The rear part of a mobile robot's loading deck covers its batteries, and must come off while the robot's arm stays bolted in place. Take the arm's vertical axis as datum. The arm's foot is 198 mm across. It stands on a 5 mm pad of the same width, which lies level with the deck, runs forward to 247.5 mm ahead and stays in place with the arm. The front deck ends 248.5 mm ahead, and the body below is 700 mm wide and ends 245 mm behind. The body's steel rim, 24 mm wide, offers M5 threads at 236 ahead and 170 to each side, 227 ahead and 336.5, 55 ahead and 336.5, 105 behind and 336.5, and 231.5 behind and 122. The arm's mounting plate, level with the rim, also supports the deck out to 102 mm either side. Trays slide over the deck; allow a 200 N hand load anywhere between the supports. Hands touch every edge. 50 are needed each year.

Lifting the deck off is impossible with the arm standing through it, so it has to slide out rearward. I cut a 200 mm wide slot from the front edge to a round end about the arm's axis. The pad under the foot fills the slot with 1 mm of clearance a side, and the slot's open end lets the plate pass it.

The plate is 5 mm 5052 sheet, laser-cut. Between the rim and the arm's mounting plate it spans up to 222 mm. Counting a 200 mm wide strip, 200 N in the middle bends it 0.3 mm at 13 MPa.

It is 720 mm wide, so it covers the body's edge by 10 mm a side. The rear edge is bowed and the rear corners have 80 mm radii, which leaves no point to walk into.

All ten M5 screws are countersunk so trays slide freely. The heads take 2.9 mm of the 5 mm. The outline is chamfered 0.3 mm on both faces for hands. The four front corners, two at the sides and two at the slot's mouth, have a 2 mm radius. Left square, they would keep sharp upright edges, which the chamfer doesn't reach and a hand meets when the deck is drawn off.

CAD program (CadQuery, mm):

```python
"""Rear deck. Slides off to the rear with the arm in place, and opens the batteries and the switchgear.

The origin is on the floor under the wheel axle, x points to the rear and z up. The arm's axis stands at x = 205.
"""

import math
import cadquery as cq

body_half = 350
body_rear = 450
facet_angle, facet_run = 30, 120
deck_z = 400
deck_t = 5
shell_t = 1.5
edge_break = 0.3
rim_w = 24
rim_bar_x = -31
deck_half, deck_rear, deck_corner_x, deck_corner_r = 360, 492, 358, 80
seam_x, seam_gap = -43, 1
seam_corner_r = 2  # on the upright edges at the seam, which a hand meets
arm_x = 205
foot_d = 198
CLEAR = {3: 3.4, 4: 4.5, 5: 5.5, 6: 6.6, 8: 9}
end_half = body_half - facet_run / math.tan(math.radians(facet_angle))
rear_corner = body_rear - facet_run
shell_top = deck_z - deck_t


def both_sides(points):
    return [(x, side * y) for x, y in points for side in (-1, 1)]


rim_line = body_half - shell_t - rim_w / 2
rear_deck_screws = both_sides([(rim_bar_x, 170), (seam_x + 21, rim_line), (150, rim_line), (rear_corner - 20, rim_line), (body_rear - shell_t - rim_w / 2, end_half - 20)])
screw = 5  # ISO 10642, with its head flush with the deck
deck_edge = seam_x + seam_gap / 2

# From the seam to the far side of the arm's foot.
bay_w = foot_d + 2 * seam_gap
arm_bay = (
    cq.Workplane("XY", origin=(0, 0, shell_top))
    .slot2D(2 * arm_x + bay_w, bay_w)
    .extrude(deck_t)
)

# The deck's outline behind the seam.
deck = (
    cq.Workplane("XY", origin=(0, 0, shell_top))
    .moveTo(deck_edge, -deck_half)
    .lineTo(deck_corner_x, -deck_half)
    .threePointArc((deck_rear, 0), (deck_corner_x, deck_half))
    .lineTo(deck_edge, deck_half)
    .close()
    .extrude(deck_t)
    .edges("|Z").edges(">X").fillet(deck_corner_r)
)

result = (
    deck.cut(arm_bay)
    .edges("|Z").edges("<X").fillet(seam_corner_r)  # two at the sides, two at the slot's mouth
    .faces("|Z").edges().chamfer(edge_break)
    .faces(">Z").workplane(origin=(0, 0, deck_z))
    .pushPoints(rear_deck_screws)
    .cskHole(CLEAR[screw], 2.24 * screw, 90)
)
```
